Between the tool link of a welding robot and its laser head, this part holds the head at its working angle and lets it be clocked in 45° steps. The link's flat side has a 6.6 mm pivot hole, taken as the origin, and eight 4.5 mm holes on a 27 mm circle round it, the first level with the pivot, in a round end 38 mm across; screws come through from the link's side. The head's side lies in the same plane, with two M5 threads at 34 mm back and 61 mm up, and 62.5 mm back and 70.5 mm up; the same two screws clamp a flat bar, 20 mm wide, to this part's far side, and a snagged hose can pull on that bar with 100 N square to the plane, 0.25 m beyond the first thread. The part counts against a 6 kg payload, and the shop needs 300 a year.

Link and head share one plane, so a flat plate joins them without a step. It is laser cut from 10 mm 6061-T6, light enough for the payload, then drilled and tapped.

The outline is a bent lever. Its foot copies the link's 38 round end and rises 50. From there an arm 26 wide runs back, rising at 18° from level, along the line of the head's threads. The inner corners are rounded to 6.

The weakest place is the first head screw's hole: 100 N × 0.25 m = 25 N m on (26 − 5.5) × 10² / 6 = 342 mm³ gives 73 MPa, against a yield of about 240.

The pivot is tapped M6, and two M4 threads lie opposite each other on the 27 circle, because the screws arrive through the link. Two threads meeting eight holes give the 45° steps. The head's screws pass 5.5 holes.

The model, in OpenSCAD:

```openscad
// Angle plate.
//
// The origin is the robot's wrist centre, not the pivot: the pivot's axis runs
// along Y at x = 218, z = 89, and the face on link and head lies at y = 10.
// Back is -X, up is +Z.

$fn = 96;

FLANGE_X = 112;
CLEAR_5 = 5.5;

function polar(r, angle, at = [0, 0]) = at + r * [cos(angle), sin(angle)];

function ring(pcd, count, start = 0, at = [0, 0]) =
    [for (k = [0 : count - 1]) polar(pcd / 2, start + 360 * k / count, at)];

ADAPTER_T = 13;
MOUNT_L = 47;
BOOT_L = 25;
STUB_L = 10;
MOUNT_X = FLANGE_X + ADAPTER_T;
LINK_X = MOUNT_X + MOUNT_L + BOOT_L + STUB_L;
LINK_W = 22;
LINK_T = 20;

// points are [x, z]
PIVOT = [LINK_X + LINK_W / 2, 89];
PIVOT_D = 38;
PIVOT_HOLES = ring(27, 8, 0, PIVOT);
ANGLE_PLATE_T = 10;
HEAD_AT = [203, 144];
HEAD_TILT = 18;
HEAD_SCREWS = [for (r = [20, 50]) polar(r, 180 - HEAD_TILT, HEAD_AT)];

BEAM_R = 13;
KNEE_FILLET = 6;

// The outline round two circles.
module keyhole(a, b, r) {
    way = atan2(b[1] - a[1], b[0] - a[0]);
    translate(a)
        rotate(way)
            hull() {
                circle(r);
                translate([norm(b - a), 0])
                    circle(r);
            }
}

module holes(points, d) {
    for (at = points)
        translate(at)
            circle(d = d);
}

module angle_plate_flat() {
    knee = polar((PIVOT[0] - HEAD_AT[0]) / cos(HEAD_TILT), -HEAD_TILT, HEAD_AT); // on the beam's axis

    // rounds the two inner corners at the knee
    offset(r = -KNEE_FILLET)
        offset(delta = KNEE_FILLET)
            union() {
                keyhole(PIVOT, knee, PIVOT_D / 2);
                keyhole(knee, HEAD_SCREWS[1], BEAM_R);
            }
}

translate([0, LINK_T / 2 + ANGLE_PLATE_T, 0])
    rotate([90, 0, 0])
        linear_extrude(height = ANGLE_PLATE_T)
            difference() {
                angle_plate_flat();
                holes([PIVOT], 6);                            // pivot
                holes([PIVOT_HOLES[0], PIVOT_HOLES[4]], 4);   // angle screws
                holes(HEAD_SCREWS, CLEAR_5);                  // head screws
            }
```
